- Holds a worm's end bearing in its block, and so sets the worm's end play, in a camera head's drive.
- Datum: the worm's axis, on the block's end face. The face runs from x −17 to 29 and from y −29 to 18 mm.
- Bearing 6001: outside 28, inner ring 17.1 mm. Its outer ring lies 2.0 mm below the face, in a 28 mm bore.
- A 22 × 28 mm shim, 0.5 mm nominal and chosen at assembly, goes between ring and cap. Wanted end play: 0.02 mm.
- Tapped M4 holes in the block at (21, 8) and (−8, −21).
- Outward thrust: 20 N m at the wheel on a 37.6 mm radius, 530 N.
- Inside a sealed housing, with grease. 120 a year.

End play shows up directly as slack in the camera's aim, so the cap needs one accurate length: the spigot that presses the shim. It is 1.48 mm long, which with a 0.5 mm shim leaves 0.02 mm of the 2.0. The shim takes up the block's and the bearing's tolerances.

I mill it from 6061 plate. The spigot is 27.9 mm across, to enter the 28 mm bore freely. A 22 mm hole runs right through, so that the cap presses only on the outer ring and never touches the turning one.

The plate is 45 mm square and 4 mm thick, and stays within the block's face. The two screws do not lie opposite each other: their line passes 9.2 mm from the axis, and the thrust bends the plate there by 530 × 9.2 = 4.9 N m. Across that line, less the bore and the screw holes, about 40 mm of width remain, which gives 46 MPa. 6061-T6 yields near 275.

The part in CadQuery (millimetres):

```python
"""Worm cap."""

import cadquery as cq

CLEAR = {3: 3.4, 4: 4.5, 5: 5.5, 6: 6.6, 8: 9}
BEARINGS = {"6205": (25, 52, 15, 33.6), "6005": (25, 47, 12, 32), "6001": (12, 28, 8, 17.1)}  # bore, outside, width, inner ring
WORM_FAR = -28
BLOCK_HALF = 29
BLOCK_LUG = 18
BLOCK_FAR = -38
CAP_T = 4
SHIM_T = 0.5

CAP_SCREWS = [(21, 8), (-8, -21)]

WORM_BEARING = BEARINGS["6001"]

cap = (
    cq.Workplane("XY", origin=(-17, -BLOCK_HALF + 1, 0))
    .box(BLOCK_HALF - 1 + 17, BLOCK_LUG + BLOCK_HALF - 2, CAP_T, centered=False)
    .edges("|Z")
    .fillet(4)
    .faces("<Z")
    .workplane(origin=(0, 0, 0))
    .circle((WORM_BEARING[1] - 0.1) / 2)
    .extrude(-(BLOCK_FAR - WORM_FAR + WORM_BEARING[2] + SHIM_T + 0.02))
    .faces(">Z")
    .workplane(origin=(0, 0, CAP_T))
    .hole(22)
    .pushPoints(CAP_SCREWS)
    .hole(CLEAR[4])
)

result = cap
```
